An oil mist lubricator draws its oil up with a small pressure drop in the air passage. This part makes that drop at low flow and gets out of the way at high flow.
- Sit in a 21.5 mm bore, against a face round the 18.6 mm inlet passage. A screwed-in insert with an 18.6 mm throat stops 2.4 mm from that face and must hold the part firmly.
- At 6 bar and 300 l/min of free air, make at least 20 mbar of drop.
- At 5,000 l/min, open most of the passage.
- Return by itself when the flow stops, over and over.
- Air flows one way only, with compressor oil and ISO VG 32 lubricating oil in it, at 0 to 80 °C.
- 8,000 are needed a year.

A fixed opening cannot serve both flows, so a rubber tongue nearly fills the passage and bends downstream as the flow grows. NBR stands the oils and springs back.

The tongue is 16 mm wide, 14.8 mm long and 1.8 mm thick, joined to the rim along its lower edge. A 0.5 mm slit round the other sides leaves about 20 mm². At 6 bar gauge, 300 l/min shrinks to 43 l/min, which would pass the slit at 35 m/s. That is ½·8.4·35² = 5,100 Pa, or 51 mbar if the tongue stayed shut, so it can yield a little and still make 20 mbar.

The window in the rim is about 230 mm² out of the passage's 272 mm², but the bent tongue still stands in its lower part. Turned 75° near its root, the tongue reaches up to mid-height and leaves about 140 mm² clear, only just over half the passage. Whether 5,000 l/min bends it that far must be tried on the first mouldings.

The rim is 21.2 mm across and 2.8 mm thick. The insert squeezes it to 2.4 mm, 14%, which grips it. The part is moulded, because so narrow a slit is too fine for a steel-rule die.

CAD program (CadQuery, mm):

```python
"""Flap. A rim with a tongue that the air bends aside."""

import cadquery as cq

FLAP_T = 2.8
FLAP_R = 10.6
TONGUE_R, TONGUE_W, TONGUE_T, TONGUE_ROOT, SLIT = 8.8, 16, 1.8, -6, 0.5  # the window's top is flush with the throat


def tongue(gap, t):
    """A disc with flat sides and a straight root, grown by a gap all round but at the root."""
    bounds = cq.Workplane("XY", origin=(0, TONGUE_ROOT, 0)).box(
        TONGUE_W + 2 * gap, 2 * FLAP_R, t, centered=(True, False, False)
    )
    return cq.Workplane("XY").circle(TONGUE_R + gap).extrude(t).intersect(bounds)


result = (
    cq.Workplane("XY")
    .circle(FLAP_R)
    .extrude(FLAP_T)
    .cut(tongue(SLIT, FLAP_T))  # window
    .union(tongue(0, TONGUE_T))
)
```
